- A friction brake helps to hold a lid where it is left. A slider on top of a track and a shoe beneath it are drawn together by disc springs under the head of an M4 x 20 screw. This part lets the fitter tighten that screw hard, and still get the same spring force every time.
- Stack, upward from the shoe's top face: track 3.5 mm, slider 6 mm, ten disc springs. The springs are 8.5 mm high when free and must be held at 6.6 mm, where they press with about 230 N (estimate, to be tested).
- The screw's head lies on the springs; its thread is in the shoe, which is 4 mm thick.
- Holes round the screw: 6.2 mm in slider and springs. The track has a long slot there, in which a rib of the slider, 3 mm deep, has the same hole.
- Side load: the slider pulls the shoe along through this part, with about half of the brake's 110 N drag.
- Indoors, with solvent vapour. 60 a year.

The screw needs a solid stop, so that spring force depends on a length and not on the fitter's hand. This tube stands on the shoe and stops the screw's head. Its length is the stack itself: 3.5 + 6 + 6.6 = 16.1 mm. That squeezes the springs by 1.9 mm; an error of 0.1 mm would change the squeeze by about 5 %, so the ends are faced to length after parting off. It also leaves 3.9 mm of the 20 mm screw in the 4 mm shoe.

The outside is 6 mm, which leaves 0.1 mm a side in slider and springs. It slides freely there, centres the springs and takes the shoe along with little lost motion. The 4.2 mm bore clears the M4 thread and leaves a wall of 0.9 mm.

I turn it from ground bar in stainless 303, which cuts cleanly and doesn't rust; the bar's surface serves as the outside. The outer edges are broken by only 0.1 mm, to keep the narrow end faces wide. The bore's edges need more: the fillet under an M4 head may reach 4.7 mm across, so on a sharp edge of the 4.2 mm bore the head would ride up to about 0.1 mm above the end face, and the springs would lose up to 5 % of their squeeze. The bore therefore has a chamfer of 0.3 mm at both ends, so that the sleeve can go in either way up; that opens its mouth to 4.8 mm and leaves end faces 0.5 mm wide.

CAD program (CadQuery, mm):

```python
"""Friction sleeve. The friction screw is tightened on it, so its length sets the springs' squeeze"""

import cadquery as cq

SLIDER_T = 6
TRACK_ROOF = 3.5
DISC_STACK = 6.6
FRICTION_SLEEVE_D, FRICTION_SLEEVE_BORE, FRICTION_SLEEVE_L = 6, 4.2, TRACK_ROOF + SLIDER_T + DISC_STACK

outer = FRICTION_SLEEVE_D
inner = FRICTION_SLEEVE_BORE
length = FRICTION_SLEEVE_L
edge = 0.1
bore_edge = 0.3  # clears the fillet under the screw's head, which may reach 4.7 across

result = (
    cq.Workplane("XY")
    .circle(outer / 2)
    .extrude(length)
    .edges("%CIRCLE")
    .chamfer(edge)
    .faces(">Z")
    .workplane()
    .hole(inner)
    .edges(cq.selectors.RadiusNthSelector(0))  # both ends of the bore
    .chamfer(bore_edge)
)
```
